Joins a robot's elbow reducer to its forearm and carries four motors. Datum: elbow axis y, forearm direction x, up z; mm.

- Reducer: face y 180, spigot 270, sixteen M12 on 298; body reaches y 126, its gears y 114.
- Elbow motor: face y −12, pilot 130, four M12 on 200.
- Forearm: axis z 225, face x 220, spigot 166 × 5, eight M12 on radius 106, 13° either side of each quadrant.
- Three motors, 130 square: faces x 115, pilots 110, four M8 on 145, 96 from the forearm axis at 45°, 135°, 225° from y toward z. Their pinions, up to 56 across, drive wheels of up to 148 in oil.
- Shaft bearing 32 × 7, mouth at x 139.
- Cable bracket: face y 145, two M8 at x 191, z 218 and 244.
- Cable saddles: one M5 in the face x 214 at y 112, z 116, one in the face y −136 at x 133, z 225.
- Elbow reducer's grease: outlet M10 × 1 on the underside, at x 0, y 62.
- Stop tubes, 44 thick at y 157, meet a round dog of 166 at x 134, z 130, with 113 kN.

Torque 4.7 kN m, peak 11.75. 20 yearly.

Two axes at right angles, a gear room and four motor seats in one rigid piece call for a casting. At 20 a year that is sand casting with open cores. Ductile iron takes the stop's blow, 113 kN × 0.187 m = 21 kN m, without the brittleness of grey iron.

The motors' centres form three corners of a square, 136 apart, so the 130 mm motors clear each other by 6. Their plate is 272 square, cut away at the unused corner. The gear room is 160 across round the 148 wheels, and each pinion has a bore of 60. Filler and drain ports lie at its top and bottom.

The stop's dog is a plain round boss, which meets a tube squarely from either side. A core hole from the forearm side thins the iron behind it. Ribs tie the elbow motor's face to the ring.

All main seats are machined from four sides, along x and y.

The model, in build123d:

```python
"""Elbow housing."""

import math
from collections import namedtuple
from functools import cache
from build123d import *

ELBOW_RISE = 225
WRIST_PAIRS = {"J4": ((2, 72), (2, 24)), "J5": ((2, 72), (2, 24)), "J6": ((2, 70), (2, 26))}
PLAY = 0.06
RING_PRESS = 0.01
LEAD_IN = 0.8
PITCH = {3: 0.5, 4: 0.7, 5: 0.8, 6: 1, 8: 1.25, 10: 1.5, 12: 1.75, 16: 2, 20: 2.5, 24: 3}
DRILL_POINT = 140
PORT_D, DRAIN_D, PORT_THREAD = 10, 14, 13  # ports for DIN 71412 nipples and DIN 906 plugs
PORT_PITCH = {PORT_D: 1, DRAIN_D: 1.5}
X, Y, Z = Vector(1, 0, 0), Vector(0, 1, 0), Vector(0, 0, 1)
CUT = Mode.SUBTRACT


def level(axis, at):
    return {"x": Plane.YZ.offset(at), "y": Plane.XZ.offset(-at), "z": Plane.XY.offset(at)}[axis]


def polar(r, angle, about=(0, 0)):
    return about[0] + r * math.cos(math.radians(angle)), about[1] + r * math.sin(math.radians(angle))


def circle_of(pcd, count, start=0, about=(0, 0)):
    return [polar(pcd / 2, start + k * 360 / count, about) for k in range(count)]


def grid(us, vs):
    return [(u, v) for u in us for v in vs]


def around(centre, spots):
    return [(centre[0] + u, centre[1] + v) for u, v in spots]


def oblong(u0, u1, v0, v1, r=0):
    return [(u0, v0, r), (u1, v0, r), (u1, v1, r), (u0, v1, r)]


def square(side, r=0, about=(0, 0)):
    return oblong(about[0] - side / 2, about[0] + side / 2, about[1] - side / 2, about[1] + side / 2, r)


def outline(points):
    """A sketch through corners (u, v) or (u, v, radius)."""
    if not isinstance(points, list):
        return points
    clockwise = sum(p[0] * q[1] - q[0] * p[1] for p, q in zip(points, points[1:] + points[:1])) < 0
    with BuildSketch(mode=Mode.PRIVATE) as sketch:
        Polygon(*[p[:2] for p in (points[::-1] if clockwise else points)], align=None)
        for p in points:
            if len(p) > 2 and p[2]:
                fillet(sketch.vertices().sort_by_distance((p[0], p[1], 0))[0], p[2])
    return sketch.sketch


def slab(axis, points, start, end, mode=Mode.ADD, taper=0):
    way = {"x": X, "y": Y, "z": Z}[axis] * math.copysign(1, end - start)
    extrude(level(axis, start) * outline(points), abs(end - start), dir=way, taper=taper, mode=mode)


def block(x0, x1, y0, y1, z0, z1, mode=Mode.ADD):
    slab("z", oblong(x0, x1, y0, y1), z0, z1, mode)


def turned(axis, profile, at=(0, 0), mode=Mode.ADD):
    """A profile of (diameter, place along the axis[, radius]) revolved about an axis through at."""
    origin = level(axis, 0).from_local_coords(at)
    along, across = {"x": (X, Y), "y": (Y, -Z), "z": (Z, -X)}[axis]
    plane = Plane(origin, across, across.cross(along))
    revolve(plane * outline([(p[0] / 2, *p[1:]) for p in profile]), Axis(origin, along), mode=mode)


def rod(axis, d, start, end, at=(0, 0), mode=Mode.ADD, bore=0):
    turned(axis, [(bore, start), (d, start), (d, end), (bore, end)], at, mode)


def facing(point, way, across=None):
    """The place at a point whose z runs along way."""
    way = Vector(way)
    return Plane(Vector(point), across or (X if abs(way.X) < 0.5 else Z), way).location


Cut = namedtuple("Cut", "kind points out d depth point", defaults=[DRILL_POINT])


def cut(kind, side, at, spots, d, depth=0):
    """kind: face, seat (with a lead-in), bore, spot (flat counterbore), groove, sink, hole, ream, tap or port. side: "+x" to "-z"."""
    out = {"x": X, "y": Y, "z": Z}[side[1]] * (1 if side[0] == "+" else -1)
    return Cut(kind, [level(side[1], at).from_local_coords(s) for s in spots], out, d, depth)


def zero_mark(side, at, spot):
    """One lies on each side of a joint. A two-pin gauge enters both at the joint's zero, where the encoder is set"""
    return cut("ream", side, at, [spot], 6, 8)


def tap_drill(d):
    return round(d - PITCH[d] + 0.001, 1)


def cut_profile(kind, d, depth, angle):
    tip = 0.5 / math.tan(math.radians(angle / 2))
    if kind == "tap":
        core, drilled = tap_drill(d), depth + 2 * PITCH[d]
        return [(0, 0), (d, 0), (d, -depth), (core, -depth), (core, -drilled), (0, -drilled - core * tip)]
    if kind == "port":
        return [(0, 0), (d, 0), (d, -PORT_THREAD), (d - PORT_PITCH[d], -PORT_THREAD), *cut_profile("hole", d - PORT_PITCH[d], depth, angle)[2:]]
    if kind == "seat":
        return [(0, 0), (d + 2 * LEAD_IN, 0), (d, -LEAD_IN), (d, -depth), (0, -depth)]
    if kind == "sink":
        return [(0, 0), (d, 0), (0, -d / 2)]
    return [(0, 0), (d, 0), (d, -depth), (0, -depth - (d * tip if kind in ("hole", "ream") else 0))]


def machine(cuts):
    tools = []
    for c in cuts:
        if c.kind != "face":
            with BuildPart(mode=Mode.PRIVATE) as tool:
                turned("z", cut_profile(c.kind, c.d, c.depth, c.point))
            tools += [tool.part.moved(facing(p, c.out)) for p in c.points]
    add(tools, mode=CUT)


def pitch_radius(gear):
    return gear[0] * gear[1] / 2


O = [(0, 0)]
Motor = namedtuple("Motor", "side length flange pilot pcd screw thread shaft reach key end_screw cap cap_h")
MAIN_MOTOR = Motor(174, 195, 18, 130, 200, 12, 26, 32, 58, 10, 12, 84, 28)
WRIST_MOTOR = Motor(130, 157, 12, 110, 145, 8, 15, 19, 45, 6, 6, 80, 34)


def motor_screws(motor, about=(0, 0)):
    return circle_of(motor.pcd, 4, 45, about)


def motor_seat(motor, side, at, about):
    return [cut("seat", side, at, [about], motor.pilot + PLAY, 7), cut("tap", side, at, motor_screws(motor, about), motor.screw, motor.thread)]


Reducer = namedtuple("Reducer", "flange front back body end carrier bore case_holes case_screw sunk out_holes out_screw cranks sun face_ring")
ARM_RV = Reducer(325, 8, 38, 270, 92, 250, 30, circle_of(298, 16, 11.25), 12, 13, circle_of(200, 12, 15), 16, 136, 30, 150)


def arm_reducer_seat(face, about):
    return [cut("face", "+y", face, [about], 380), cut("seat", "+y", face, [about], ARM_RV.body + PLAY, 14), cut("tap", "+y", face, around(about, ARM_RV.case_holes), 12, 27)]


def arm_reducer_room(face, motor_y):
    floor = face + ARM_RV.back - ARM_RV.end - 18
    return [(0, face), (ARM_RV.body - 6, face), (ARM_RV.body - 6, face - 13), (ARM_RV.body + 5, face - 13), (ARM_RV.body + 5, floor, 12), (120, floor), (120, motor_y), (0, motor_y)]


WRIST_MOTOR_X = 115
GEARBOX_FLOOR = 139
STUB_D = 20
BIG_BEARING = (60, 78, 10)
MID_BEARING = (40, 68, 15)
FLOOR_BEARING = (STUB_D, 32, 7)
CROSS_BEARING = (STUB_D, 47, 14)
Shaft = namedtuple("Shaft", "d bore start end shoulder bearing wheel")
SHAFTS = {"J4": Shaft(60, 46, 237, 941, 275, BIG_BEARING, 189), "J5": Shaft(40, 26, 192, 1072, 235, MID_BEARING, 166),
          "J6": Shaft(STUB_D, 0, GEARBOX_FLOOR - FLOOR_BEARING[2], 1120, 190, CROSS_BEARING, 143)}
ELBOW_FACE = 180
ELBOW_BOSS, ELBOW_BOSS_D, ELBOW_BOSS_Y = (134, 130), 166, (132, 174)  # the elbow housing's round boss is the dog of J3's stop
FOREARM_AXIS = (0, ELBOW_RISE)
ELBOW_MOTOR_Y, GEARBOX_D, GEARBOX_FACE, GEARBOX_BORE = -12, 272, 220, 160
PINION_ANGLES, PINION_BORE, END_FLOAT = {"J4": 225, "J5": 135, "J6": 45}, 60, 0.2
PINIONS_AT = [polar(sum(map(pitch_radius, WRIST_PAIRS[j])), a) for j, a in PINION_ANGLES.items()]
WRIST_MOTOR_AT = dict(zip(SHAFTS, around(FOREARM_AXIS, PINIONS_AT)))
ELBOW_RING = [(0, ELBOW_FACE), (330, ELBOW_FACE), (332, 166), (358, 164, 4), (358, 134, 4), (304, 130), (298, 92, 14), (176, 84), (170, 20), (0, 20)]
ELBOW_NECK = [(20, 120), (30, 216, 8), (116, 222), (214, 215), (214, 90, 30), (130, -50), (90, 0)]
ELBOW_RIBS = (125, 160, 200, 235, 270, 305)
MOTOR_RIB, MOTOR_RIBS_Z = [(-70, 30), (-88, 30), (-112, 92), (-70, 92)], (-42, 42)
ELBOW_TOP_PADS = [(oblong(122, 148, -58, 58, 12), 376), (oblong(190, 214, -56, 56, 11), 378), (oblong(164, 188, 96, 120, 11), 364)]
FOREARM_SCREWS = [polar(106, a + b) for a in range(0, 360, 90) for b in (-13, 13)]
ELBOW_PAD_Y = 145
ELBOW_BRACKET_SCREWS = grid((191,), (218, 244))
ELBOW_MOUNTS = [cut("tap", "+x", ELBOW_NECK[3][0], [(112, 116)], 5, 10), cut("tap", "-y", -GEARBOX_D / 2, [(133, ELBOW_RISE)], 5, 10)]
ELBOW_LUGS = grid((-145,), (120, 330))
ELBOW_CLAMPING = [cut("hole", "+y", ELBOW_RING[2][1], [polar(172.5, a) for a in (105, 142, 180, 218, 252, 288, 325)], 5, 38),
                  cut("hole", "+x", 214, [*ELBOW_LUGS, *grid((-42, 42), (368,))], 8, 94)]
ELBOW_LANDS = [oblong(-134, 134, ELBOW_RISE + 2, ELBOW_RISE + 134, 20), oblong(-134, -2, ELBOW_RISE - 134, ELBOW_RISE - 2, 20)]
BOSS_CORE, BOSS_CORE_AT = [(0, 150), (32, 150, 10), (36, GEARBOX_FACE), (0, GEARBOX_FACE)], (135, 146)  # thins the iron behind the round boss
ELBOW_VENTS = [cut("port", "-z", -87, [(0, 62)], PORT_D, 30),
               *(cut("port", side, ELBOW_RISE + s * (GEARBOX_D / 2 - 1), [(168, 0)], PORT_D, 58) for side, s in (("+z", 1), ("-z", -1)))]
ELBOW_CUTS = [
    *ELBOW_CLAMPING, *ELBOW_VENTS, zero_mark("+x", ELBOW_RING[3][0] / 2, (149, 0)),
    *arm_reducer_seat(ELBOW_FACE, (0, 0)), cut("tap", "+y", ELBOW_PAD_Y, ELBOW_BRACKET_SCREWS, 8, 14), *ELBOW_MOUNTS,
    cut("face", "-y", ELBOW_MOTOR_Y, O, 250), *motor_seat(MAIN_MOTOR, "-y", ELBOW_MOTOR_Y, (0, 0)),
    cut("face", "+x", GEARBOX_FACE, [FOREARM_AXIS], 280), cut("seat", "+x", GEARBOX_FACE, [FOREARM_AXIS], GEARBOX_BORE + 6 + PLAY, 6),
    cut("tap", "+x", GEARBOX_FACE, around(FOREARM_AXIS, FOREARM_SCREWS), 12, 30), cut("seat", "+x", GEARBOX_FLOOR, [FOREARM_AXIS], FLOOR_BEARING[1] - RING_PRESS, FLOOR_BEARING[2] + END_FLOAT),
    cut("bore", "+x", SHAFTS["J6"].start - END_FLOAT, [FOREARM_AXIS], FLOOR_BEARING[1] - 4, 1),
    cut("face", "-x", WRIST_MOTOR_X, [FOREARM_AXIS], 400), *[c for at in WRIST_MOTOR_AT.values() for c in motor_seat(WRIST_MOTOR, "-x", WRIST_MOTOR_X, at)],
]


@cache
def elbow_housing_body():
    half = GEARBOX_D / 2
    plate = [(u, v + ELBOW_RISE, r) for u, v, r in ((half, half, 22), (-half, half, 22), (-half, -half, 22), (20, -half, 22), (half, -20, 22))]
    with BuildPart() as body:
        turned("y", ELBOW_RING)
        slab("y", square(MAIN_MOTOR.side + 4, 14), ELBOW_MOTOR_Y, 40)
        slab("y", ELBOW_NECK, 92, 132)
        slab("y", [(60, 40), (118, 130), (205, 110), (80, -30)], 22, 44)
        rod("y", ELBOW_BOSS_D, *ELBOW_BOSS_Y, ELBOW_BOSS)
        slab("x", plate, WRIST_MOTOR_X + 2, 152)
        for land in ELBOW_LANDS:
            slab("x", land, WRIST_MOTOR_X, WRIST_MOTOR_X + 2)
        for y, z in ELBOW_LUGS:
            slab("x", oblong(y - 10, y + 20, z - 10, z + 10, 9), 138, 152)
        rod("x", GEARBOX_D - 2, 150, GEARBOX_FACE, FOREARM_AXIS)
        block(154, 214, 110, ELBOW_PAD_Y, 205, 272)
        for pad, top in ELBOW_TOP_PADS:
            slab("z", pad, 280, top)
        for angle in ELBOW_RIBS:
            rod("y", 26, 98, 136, polar(158, angle))
        for z in MOTOR_RIBS_Z:
            slab("z", MOTOR_RIB, z - 6, z + 6)
        turned("y", arm_reducer_room(ELBOW_FACE, ELBOW_MOTOR_Y), mode=CUT)
        turned("x", BOSS_CORE, BOSS_CORE_AT, CUT)
        rod("x", GEARBOX_BORE, GEARBOX_FLOOR, GEARBOX_FACE, FOREARM_AXIS, CUT)
        for at in WRIST_MOTOR_AT.values():
            rod("x", PINION_BORE, WRIST_MOTOR_X, GEARBOX_FACE, at, CUT)
    return body.part


with BuildPart() as housing:
    add(elbow_housing_body())
    machine(ELBOW_CUTS)

result = housing.part
```
